- Carries one rear motor of a quadcopter. The same piece should serve left and right.
- Datum: motor axis. x runs outward along the arm, y toward the aircraft's rear, in mm.
- Clamped between two flat plates by M3 screws at x −65 and −78; the plates end at x −59.6.
- The opposite arm meets it at the aircraft's centre plane, which crosses the arm's axis at x −84.6 and 61° to it. A board bay lies beyond a plane square to that one, through (−85.3, −1.3).
- Motor: 28 mm across, four M3 screws on circles of 16 to 19 mm at 45° to the arm, 7 mm shaft end below.
- Thrust: 13 N upward. Obstacles strike from the rear, 61° round from +x toward +y.
- It must insulate, and schools must be able to cut spares without conductive dust or sharp fibres.
- 1,000 a year.

The need to insulate, and to be cut without conductive dust or sharp fibres, rules out aluminium, carbon and glass laminates. Phenolic laminate remains, routed from flat sheet so that a school can repeat it.

At 5 mm thick and 9 mm wide, the arm bends about 1.3 mm under 13 N. It flares to 11 mm at the outer screw, because the hole there makes the weakest section: 13 × 65 = 845 N mm over 29 mm³ is 29 MPa, against about 100. That suits thrust but leaves little for a crash.

Both faces have the same 0.8 mm chamfer and the clamp holes a lead-in at each mouth, so the arm turns over to serve the other side. The root is cut flat 0.1 mm short of the centre plane, where it can bear on its partner.

The pad has an 8 mm bore and four 3.2 mm slots that span both screw circles. Its horn stands about 7 mm beyond the motor toward the rear and takes a hit before the motor does.

The part in CadQuery (millimetres):

```python
"""Rear arm."""

import math
import cadquery as cq

MOTOR_X, MOTOR_Y = 78, 74


class End:
    def __init__(self, way, angle, reach, bay):
        self.way = way  # 1 toward the aircraft's front, -1 its rear
        self.angle = angle  # arm to long axis
        self.reach = reach  # motor to outer screw
        self.bay = bay  # aircraft's middle to arm roots


REAR = End(-1, 61, 65, 35.5)
CLAMP_PITCH = 13  # outer screw to inner screw, along the arm
ARM_T = 5
LEAD_IN = 0.3  # at both mouths of each clamp hole
M3_CLEAR = 3.2
SHANK_W, ARM_CHAMFER = 9, 0.8
FLARE_START, FLARE_ANGLE, FLARE_R = 14, 4, 150  # the shank widens from this far outside the outer screw
ROOT_GAP, ROOT_R = 0.2, 1.2  # the roots of a pair face each other on a flat, and bear there in a crash
PAD_NECK, PAD_NECK_R = -16, 13
PAD_LOBE, PAD_NOTCH = (-6.6, 14, 1.8), (-0.5, 8.5, 4)
PAD_HORN, PAD_END_NOTCH = (21.5, 21.5, 3), (8.6, -1, 7)
PAD_BUMPER = [(14.2, -8, 1.8), (8.2, -14.2, 1.8)]
MOTOR_BORE = 8
MOTOR_PCD = (16, 19)  # the M3 patterns of 22xx and 23xx motors
MOTOR_SCREWS, MOTOR_SLOT_ANGLE = 4, 45
MOTOR_SLOT_R, MOTOR_SLOT_RUN = sum(MOTOR_PCD) / 4, (MOTOR_PCD[1] - MOTOR_PCD[0]) / 2


def on_frame(end, along, across=0):
    """A point of that end's left arm, in the frame's plan."""
    c, s = math.cos(math.radians(end.angle)), math.sin(math.radians(end.angle))
    return end.way * (MOTOR_X + along * c + across * s), MOTOR_Y + along * s - across * c


def on_arm(end, x, y):
    """A point of the frame's plan, on that end's left arm."""
    c, s = math.cos(math.radians(end.angle)), math.sin(math.radians(end.angle))
    u, v = end.way * x - MOTOR_X, y - MOTOR_Y
    return u * c + v * s, u * s - v * c


def arm_edge(end, side, past_nut):
    """A point on the flared edge of the left arm; side 1 is the horn's, -1 the bay's."""
    half = SHANK_W / 2 + (FLARE_START - past_nut) * math.tan(math.radians(FLARE_ANGLE))
    return on_frame(end, past_nut - end.reach, side * half)


def edge_at(end, side, x=None, y=None):
    """Where that edge reaches x or y."""
    (x0, y0), (x1, y1) = arm_edge(end, side, 0), arm_edge(end, side, 1)
    t = (y - y0) / (y1 - y0) if x is None else (x - x0) / (x1 - x0)
    return x0 + t * (x1 - x0), y0 + t * (y1 - y0)


def arm_holes(end):
    return [(-end.reach, 0), (-end.reach - CLAMP_PITCH, 0)]


def rounded(corners):
    """A face through corners (x, y, radius)."""
    outline = cq.Sketch().polygon([c[:2] for c in corners + corners[:1]])
    for x, y, radius in corners:
        if radius:
            outline = outline.reset().vertices(cq.selectors.NearestToPointSelector((x, y, 0))).fillet(radius)
    return outline.reset()


def clamp_holes(points, d, thickness):
    """Through holes with a lead-in at each mouth, as a tool to take from a plate."""
    r, mouth = d / 2, d / 2 + LEAD_IN
    hole = (
        cq.Workplane("XZ")
        .polyline([(0, 0), (mouth, 0), (r, LEAD_IN), (r, thickness - LEAD_IN), (mouth, thickness), (0, thickness)])
        .close()
        .revolve(360, (0, 0), (0, 1))
        .val()
    )
    return cq.Workplane("XY").pushPoints(points).eachpoint(lambda loc: hole.moved(loc), True)


def arm_outline(end):
    half, flare = SHANK_W / 2, FLARE_START - end.reach
    root = [edge_at(end, 1, y=ROOT_GAP / 2), (end.way * end.bay, ROOT_GAP / 2), edge_at(end, -1, x=end.way * end.bay)]
    flank = [PAD_NOTCH, PAD_LOBE, (PAD_NECK, half, PAD_NECK_R), (flare, half, FLARE_R)]
    return rounded([*PAD_BUMPER[::-1], PAD_END_NOTCH, PAD_HORN, *flank, *[(*on_arm(end, *p), ROOT_R) for p in root], *[(x, -y, r) for x, y, r in flank[::-1]]])


end = REAR

result = (
    cq.Workplane("XY")
    .placeSketch(arm_outline(end))
    .extrude(ARM_T)
    .faces("<Z or >Z")
    .edges()
    .chamfer(ARM_CHAMFER)
    .pushPoints([(0, 0)])
    .circle(MOTOR_BORE / 2)
    .cutBlind(ARM_T)
    .polarArray(MOTOR_SLOT_R, MOTOR_SLOT_ANGLE, 360, MOTOR_SCREWS)
    .slot2D(MOTOR_SLOT_RUN + M3_CLEAR, M3_CLEAR)
    .cutBlind(ARM_T)
    .cut(clamp_holes(arm_holes(end), M3_CLEAR, ARM_T))
)
```
